This boss carries an oxygen sensor on the side of an exhaust elbow. The elbow is stainless 304 tube, 82.55 mm outside with a 1.5 mm wall, and has a 22 mm hole drilled square to its skin; the highest line of the skin at the hole is the datum. The sensor screws in on the same axis with an M18 x 1.5 thread, seals on a flat washer and reaches 25 to 28 mm beyond it. It needs at least 10 mm of thread and 5 mm of tip in gas at 900 °C and 1 bar gauge. 400 are built each year.

Since the sensor stands square to the tube, the drilled hole can locate the boss, and all of it can be turned from bar in 304. A 21.8 mm spigot fits the hole with 0.1 mm a side. It is 3.5 mm long because the curved wall's inner edge lies 3.0 mm below the crown at the sides of the hole.

The 25 mm body rests its flat shoulder on the crown, 12 mm below the seat. At the sides the shoulder stands up to 1.9 mm off the skin, and the weld has to fill that; this is the price of having no saddle to mill.

The thread runs right through, with 15 mm left below its chamfer. The shortest sensor still stands 9.5 mm beyond the spigot. The wall is 3.5 mm round the thread in the body and 1.9 mm in the spigot.

CAD program (FreeCAD, mm):

```python
"""Rear bung."""

import FreeCAD as App
import Part
from FreeCAD import Vector

BEVEL = 0.5
BUNG_D = 25
SENSOR_THREAD = 18
REAR_BUNG_H = 12
BUNG_FOOT = 3.5
REAR_SPIGOT_D = 21.8

body = Part.makeCylinder(BUNG_D / 2, REAR_BUNG_H)
spigot = Part.makeCylinder(REAR_SPIGOT_D / 2, BUNG_FOOT, Vector(0, 0, -BUNG_FOOT))
bore = Part.makeCylinder(
    SENSOR_THREAD / 2, REAR_BUNG_H + BUNG_FOOT + 2, Vector(0, 0, -BUNG_FOOT - 1)
)
bung = body.fuse(spigot).cut(bore).removeSplitter()

top_edges = [e for e in bung.Edges if e.BoundBox.ZMin > REAR_BUNG_H - 0.01]
result = bung.makeChamfer(BEVEL, top_edges)

Part.show(result)
```
